A cargo box stands on the top frame of a delivery robot. This part fills that frame and carries the box.

- Datum: centre of its top face as fitted, x left, y rear, z up, mm.
- Four rails, 20 high, surround it with inner faces 360 apart. Their tops are at z = 0. Their slots, at z = −10, take M5 nuts 110 either side of each rail's middle.
- Box: M5 screws from below at (±120, −45) and (±120, 125). Box and cargo weigh 150 N, and a push of 75 N may act 260 above the deck.
- A strut below takes an M5 screw at (−166, −66).
- Grommets for 12 mm holes at (±95, −81).
- The top face must stay flush with the rails. Rain and sun.
- Yearly need: 20.

The box must be carried inside the rails, with nothing on top of them. A tray with four flanges does this: 2 mm 5052 sheet, laser-cut, bent and powder-coated. The flanges turn down 20 mm, as high as the rails, and eight M5 screws through them reach the slots at mid-height. They also stiffen the edges of a sheet that would be soft if left flat.

A push of 75 N at 260 mm makes 20 Nm. On two pairs of box screws 170 mm apart, the closer way, that is about 57 N a screw, so plain 5.5 mm holes are enough.

The corners are relieved by 2 mm squares so that neighbouring bends don't tear, and each flange ends 6 mm short of the next rail. It is drawn with the flanges up, as it lies on the brake, so the hole pattern has its x turned round.

The model, in OpenSCAD:

```openscad
// Top deck. Drawn with its top on z = 0 and its flanges rising; it is fitted the other way up.

$fn = 96;
eps = 0.01;

SIDES = [1, -1];  // left, right
CLEAR_5 = 5.5;  // clearance hole
PROFILE = 20;
HALF = 200;
INNER = HALF - PROFILE;
SHEET = 2;
TOP_SCREW = 110;
BOX_WAY = [-95, -81];
ANTENNA_WAY = [95, -81];
BOX_WAY_D = 10;
STRUT_AT = [-166, -66];
BOX_MOUNT = [240, 170];
BOX_MOUNT_Y = 40;

function corners(x, y) = [for (sy = SIDES, sx = SIDES) [sx * x, sy * y]];

// Upright holes from z0 to z1.
module bores(spots, d, z0, z1) {
    for (p = spots)
        translate([p.x, p.y, z0 - eps])
            cylinder(d = d, h = z1 - z0 + 2 * eps);
}

// A right-angle bend that begins at the origin, on the sheet's outer face, and its leg.
// It runs out along x and rises along z.
module flange(width, height, t) {
    radius = t;
    rotate([90, 0, 0])
        linear_extrude(width, center = true) {
            intersection() {
                translate([0, radius + t])
                    difference() {
                        circle(radius + t);
                        circle(radius);
                    }
                square(radius + t);
            }
            translate([radius, radius + t - eps])
                square([t, height - radius - t + eps]);
            translate([-eps, 0])
                square([eps, t]);
        }
}

BOX_SPOTS = [for (p = corners(BOX_MOUNT.x / 2, BOX_MOUNT.y / 2)) p + [0, BOX_MOUNT_Y]];

flat = INNER - 2 * SHEET;

difference() {
    union() {
        linear_extrude(SHEET)
            difference() {
                square(2 * flat, center = true);
                for (p = corners(flat, flat))  // bend reliefs
                    translate(p)
                        square(2 * SHEET, center = true);
            }
        for (a = [0, 90, 180, 270])
            rotate(a)
                translate([flat, 0, 0])
                    flange(2 * (flat - SHEET), PROFILE, SHEET);
    }
    for (a = [0, 90, 180, 270], s = SIDES)
        rotate(a)
            translate([INNER - SHEET - eps, s * TOP_SCREW, PROFILE / 2])
                rotate([0, 90, 0])
                    cylinder(d = CLEAR_5, h = SHEET + 2 * eps);
    mirror([1, 0, 0]) {
        bores(concat(BOX_SPOTS, [STRUT_AT]), CLEAR_5, 0, SHEET);
        bores([BOX_WAY, ANTENNA_WAY], BOX_WAY_D + 2, 0, SHEET);
    }
}
```
